Design the rear half of a tilting touch-screen housing. Datum: centre of its outer rear face, x across, y up, z rearward.

The front frame is 200 x 124 mm with 10 mm corners, meets you at z = -2.5, and has bosses for 2.2 mm screws at (±95, ±39.5). Two hinges with flat feet, 18 x 13.6 mm, sit on the rear face at y = -47, with M3 threads at x = ±46 and ±54. A hinge cover fills |x| ≤ 63.5, y -57 to -37; its one 2.9 mm screw at (0, -47) needs a seat at z = 6.

Inside is a computer board, 102 x 32 mm, its rear face at z = 0 with parts 4 mm high; holes at (±47, -14) and (±47, 6). An 8 mm cable enters near the middle through a snap-in grommet (12 mm hole, 2.5 mm wall) reaching 5 mm in; leave 10 mm above the parts there for its leads.

Heat is 5 W. A 5 N push at the top edge, which tilts the screen, loads the hinges. 3,000 a year.

Most of the back can be flat; only the board and cable need depth. So it is a 2.5 mm plate with a local bulge, injection-moulded in PC-ABS.

The bulge is 20 mm high in the middle: 4 mm of parts, 11 mm for the leads and 5 mm of grommet. Its shoulders drop to 13 mm, since the grommet is only in the middle. Its lower edge stays above y = -35, clear of the hinge cover.

The push acts 109 mm above the hinges: 5 × 0.109 = 0.55 N m. If only the two feet's width carries it, less four 3.4 mm holes, 22 mm of 2.5 mm plate sees about 24 MPa, which PC-ABS takes: it yields at some 50 MPa.

Four slots of 40 x 2.2 mm near the top edge let warm air out, hidden in a groove. The edge screws sit in 1 mm recesses. A 6 mm boss at (0, -47) carries the hinge cover. The bulge is cored to follow its outside, so the walls stay even.

The part in CadQuery (millimetres):

```python
"""Screen back."""

from math import radians, tan
import cadquery as cq

WALL = 2.5
DRAFT = 1.2
COVE = WALL / 2  # the radius in the mouldings' inside corners
CLEAR_M3 = 3.4
BOSS_D = 6.2
PILOT = 2.4
SMALL_PILOT = 1.8
PIN_DRAFT = 0.6
CABLE_HOLE = 12
HINGE_SCREWS = (46, 54)
SCREEN_W = 200
SCREEN_H = 124
SCREEN_R = 10
AXIS_DOWN = 47
BULGE_BASE, BULGE_PEAK, BULGE_STEP, BULGE_H = (136, 63, -2), (91, 17, -5), 13, 20
EDGE_SCREWS = [(x, y) for x in (-95, 95) for y in (-39.5, 39.5)]
MODULE_SCREWS = [(x, y) for x in (-47, 47) for y in (-14, 6)]
BARREL_BOSS = 6


def pad(w, h, z0, z1, at=(0, 0), r=0, draft=0):
    """A rectangle with round corners, extruded from z0 to z1 and narrowing by the draft."""
    base = cq.Workplane("XY", origin=(*at, z0))
    if not draft:
        return base.rect(w, h).extrude(z1 - z0)
    less = abs(z1 - z0) * tan(radians(draft))
    if not r:
        return base.rect(w, h).workplane(offset=z1 - z0).rect(w - 2 * less, h - 2 * less).loft(ruled=True)
    return base.placeSketch(
        rounded(w, h, r),
        rounded(w - 2 * less, h - 2 * less, r - less).moved(cq.Location((0, 0, z1 - z0))),
    ).loft(ruled=True)


def rounded(w, h, r):
    return cq.Sketch().rect(w, h).vertices().fillet(r).reset()


def pins(spots, d, z0, z1, draft=0):
    """A round boss or hole at each spot, d across at z0."""
    points = cq.Workplane("XY", origin=(0, 0, z0)).pushPoints(spots)
    if not draft:
        return points.circle(d / 2).extrude(z1 - z0)
    length = abs(z1 - z0)
    cone = cq.Solid.makeCone(
        d / 2,
        d / 2 - length * tan(radians(draft)),
        length,
        cq.Vector(0, 0, 0),
        cq.Vector(0, 0, 1 if z1 > z0 else -1),
    )
    return points.eachpoint(lambda loc: cone.moved(loc), True)


def bulge(inset):
    less = 0.45 * inset
    outlines = [
        rounded(w - 2 * less, h - 2 * less, r).moved(cq.Location((0, y, z - inset)))
        for (w, h, y), z, r in ((BULGE_BASE, 0, 4), (BULGE_PEAK, BULGE_H, 1.5))
    ]
    piece = cq.Workplane("XY").placeSketch(*outlines).loft(ruled=True)
    for side in (-1, 1):
        step = [(17 - less, BULGE_STEP - inset), (70, BULGE_STEP - inset), (70, BULGE_H - inset), (10 - less, BULGE_H - inset)]
        piece = piece.cut(
            cq.Workplane("XZ").polyline([(side * x, z) for x, z in step]).close().extrude(40, both=True)
        )
    if inset:
        piece = piece.edges().filter(lambda e: e.Center().z > BULGE_STEP - inset - 0.01).fillet(COVE)
    return piece


def make_screen_back():
    barrel_screw = [(0, -AXIS_DOWN)]
    piece = (
        pad(SCREEN_W, SCREEN_H, -WALL, 0, r=SCREEN_R, draft=DRAFT)
        .faces(">Z")
        .edges()
        .fillet(1.2)
        .union(bulge(0))
        # the foot of the bulge
        .edges(cq.selectors.BoxSelector((-70, -36, -0.1), (70, 32, 0.1)))
        .fillet(COVE)
        .cut(bulge(WALL))
    )
    for side in (-1, 1):
        piece = (
            piece.union(pad(1.6, SCREEN_H - 10, 0, 0.8, (side * 89, 0), draft=10))
            .cut(pad(4, 2, 0, -WALL, (side * 84, 3.7 - SCREEN_H / 2)))
            .cut(pins([(side * x, -AXIS_DOWN) for x in HINGE_SCREWS], CLEAR_M3, 0, -WALL))
        )
    piece = piece.cut(pad(176, 2.2, 0, -1.2, (0, SCREEN_H / 2 - 4)))
    for x in (-66, -22, 22, 66):  # vents in the groove
        piece = piece.cut(pad(40, 2.2, 0, -WALL, (x, SCREEN_H / 2 - 4)))
    return (
        piece.cut(pins(EDGE_SCREWS, 5, 0, -1))
        .cut(pins(EDGE_SCREWS, 2.5, 0, -WALL))
        .cut(pins([(0, BULGE_PEAK[2])], CABLE_HOLE, BULGE_H, BULGE_H - WALL))
        .union(pins(MODULE_SCREWS, 4.8, BULGE_STEP - WALL, 0, 0.7))
        .cut(pins(MODULE_SCREWS, SMALL_PILOT, 0, BULGE_STEP - WALL, PIN_DRAFT))
        .cut(pins(MODULE_SCREWS[1::2], 7.5, BULGE_STEP, BULGE_STEP - 0.3))
        .union(pins(barrel_screw, BOSS_D, 0, BARREL_BOSS, DRAFT))
        .cut(pins(barrel_screw, PILOT, BARREL_BOSS, -WALL, PIN_DRAFT))
    )


result = make_screen_back()
```
